- Holds the left side of a quadcopter's camera so that it can be tilted and moved by hand. 1,000 a year, with as many mirrored for the right.
- Datum, side view: x toward the tail from the frame centre, z up from the ground, mm.
- Camera: two M2 threads, 5.8 apart, midpoint at (−56.2, 21) when tilted 15° up. Needs 20° of swing each way and about 4 of travel backward along its axis.
- Screw heads: 3.8 across, 0.5 high.
- A guard plate slides over the outer face from the front after the camera is screwed on.
- Cross posts, M3: (−56.1, 35.3) and (−65.4, 8.4).
- Lower deck: upper face at z 5.5, 1.5 thick, front edge at x −38.5, with a slot from x −34.5 to −29.2, 1.6 wide. This plate must stop the nose assembly from sliding off forward.
- Upper deck: underside at z 25.5, 1.5 thick. A pocket in its front edge, 2.96 wide and ending at x −26.4, grips this plate and the guard plate side by side, 3 together.

Tilt and travel come from two parallel slots, one per screw, laid at 15°. They are 5.6 mm apart and 2.4 mm wide. At 20° of swing the screws' spacing across the slots shrinks from 5.8 to 5.45 mm, and the 0.2 mm of room round each screw takes up both extremes. Along the slots each screw then moves 2.9 × sin 20° = 0.99 mm, and with the camera at (−56.2, 21) the front ends leave only about 0.5 mm. There it swings just under 10° each way; for the full 20° it is first slid 0.6 mm back.

The guard plate has to slide past the screw heads, so each slot has a flat seat sunk 0.55 mm for a 0.5 mm head. That leaves 0.95 mm under the head in 1.5 mm phenolic sheet. The plate is routed with its outer face up, so the seats are cut in the same set-up.

A tab 5 mm long drops into the deck's slot and stops the nose from sliding forward. Ahead of it a step stands 0.1 mm off the deck's front edge and helps in a hard blow. Three windows take out mass and leave ribs round the slots.

CAD program (CadQuery, mm):

```python
"""Camera plate left. Drawn flat, with its outer face up: x is the brief's x, and y is the brief's z. Its tab drops into the lower deck and keeps the nose from sliding off; its step backs up the guard plate in a blow."""

import math
import cadquery as cq

PLATE_T = 1.5                           # this plate, the guard plate and both decks
BOTTOM_Z = 4                            # underside of the lower deck
ARM_Z = BOTTOM_Z + PLATE_T
BLEND_R = 1.5                           # where a lobe meets an edge
SLIP = 0.1                              # between the step and the lower deck's front edge
RELIEF_R = 0.6                          # in the inside corners of step and tab, so that their ends bear flat
M3_HOLE = 3.2
CROSS_TOP, CROSS_LOW = (-56.1, 35.3), (-65.4, 8.4)
CROSS_LOBE = 3.5
NOSE_CENTRE, NOSE_R = (-42.6, 15.1), 26.5
STOP_X = -38.5                          # the lower deck's front edge: the guard plates butt on it, and it takes a blow on the nose
TAB_X = -32
TAB_L = 5
CAMERA_AT, CAMERA_TILT = (-56.2, 21), 15
SLOT_PITCH, SLOT_W, SLOT_FROM, SLOT_TO = 5.6, 2.4, -0.3, 4
SEAT_W, SEAT_DEPTH = 4.3, 0.55          # flat seat under the screw heads
STEP_X, TAB_FRONT, TAB_REAR = STOP_X - SLIP, TAB_X - TAB_L / 2, TAB_X + TAB_L / 2
CAMERA_PLATE_EDGE = [(-56, 37.6, 0), (-27, 23, 0.8), (-27, 21, 0.8), (-32.8, 21, 3), (-36.7, 9.6, 1.5), (TAB_REAR, 9.6, 2.5),
                     (TAB_REAR, BOTTOM_Z, 0.3), (TAB_FRONT, BOTTOM_Z, 0.3), (TAB_FRONT, ARM_Z, 0), (STEP_X, ARM_Z, 0), (STEP_X, 2.5, 2),
                     (-41.7, 0, 2), (-66, 5.7, 0)]
CAMERA_PLATE_WINDOWS = [
    [(-55.9, 30.8, 1), (-61.2, 24.2, 0.8), (-59.3, 23.4, 0.8), (-57.2, 27.3, 2.5), (-48.4, 24.8, 2.5), (-47.3, 22, 0.9), (-42.5, 23.8, 0.8)],
    [(-62.6, 20.7, 0.8), (-63.6, 16, 8), (-62.3, 11, 0.9), (-47.2, 7.4, 1.2), (-50, 13.8, 1), (-52.5, 13.5, 2), (-61, 15.9, 2), (-60.7, 20.2, 0.8)],
    [(-48, 17, 0.8), (-44.4, 9.6, 1.2), (-41.2, 19.5, 0.8)]]
SIDES = (-1, 1)


def rounded(corners):
    """A plate through corners (x, y, radius)."""
    body = cq.Workplane("XY").polyline([(x, y) for x, y, _ in corners]).close().extrude(PLATE_T)
    for x, y, r in corners:
        if r:
            body = body.edges(cq.selectors.NearestToPointSelector((x, y, PLATE_T / 2))).fillet(r)
    return body


def along_slots(u, v):
    """A place in the cage, u back along the camera's slots and v up across them."""
    a = math.radians(CAMERA_TILT)
    return (CAMERA_AT[0] + u * math.cos(a) + v * math.sin(a), CAMERA_AT[1] - u * math.sin(a) + v * math.cos(a))


SLOT_CENTRES = [along_slots((SLOT_FROM + SLOT_TO) / 2, s * SLOT_PITCH / 2) for s in SIDES]


def cage_plate(edge):
    """The curved nose and the two lobes that guard plates and camera plates share, ahead of the given edge."""
    front = (
        cq.Workplane("XY")
        .polyline([edge[0][:2], (NOSE_CENTRE[0] - 2 * NOSE_R, edge[0][1]), (NOSE_CENTRE[0] - 2 * NOSE_R, CROSS_LOW[1]),
                   CROSS_LOW, edge[-1][:2], NOSE_CENTRE])
        .close()
        .extrude(PLATE_T)
    )
    nose = cq.Workplane("XY").moveTo(*NOSE_CENTRE).circle(NOSE_R).extrude(PLATE_T).intersect(front)
    lobes = cq.Workplane("XY").pushPoints([CROSS_TOP, CROSS_LOW]).circle(CROSS_LOBE).extrude(PLATE_T)
    return (
        nose.union(rounded(edge))
        .union(lobes)
        # the four corners beside the lobes
        .edges("|Z")
        .filter(lambda e: e.Center().x < CROSS_TOP[0] + 2 * CROSS_LOBE)
        .fillet(BLEND_R)
    )


plate = cage_plate(CAMERA_PLATE_EDGE)
reliefs = (
    cq.Workplane("XY")
    .pushPoints([(STEP_X + RELIEF_R, ARM_Z), (TAB_FRONT - RELIEF_R, ARM_Z)])
    .circle(RELIEF_R)
    .extrude(PLATE_T)
)
plate = plate.cut(reliefs)
for w in CAMERA_PLATE_WINDOWS:
    plate = plate.cut(rounded(w))

slots = (
    cq.Workplane("XY")
    .pushPoints(SLOT_CENTRES)
    .slot2D(SLOT_TO - SLOT_FROM + SLOT_W, SLOT_W, -CAMERA_TILT)
    .extrude(PLATE_T)
)
seats = (
    cq.Workplane("XY", origin=(0, 0, PLATE_T - SEAT_DEPTH))
    .pushPoints(SLOT_CENTRES)
    .slot2D(SLOT_TO - SLOT_FROM + SEAT_W, SEAT_W, -CAMERA_TILT)
    .extrude(SEAT_DEPTH, taper=-45)
)
holes = cq.Workplane("XY").pushPoints([CROSS_TOP, CROSS_LOW]).circle(M3_HOLE / 2).extrude(PLATE_T)

result = plate.cut(slots).cut(seats).cut(holes)
```
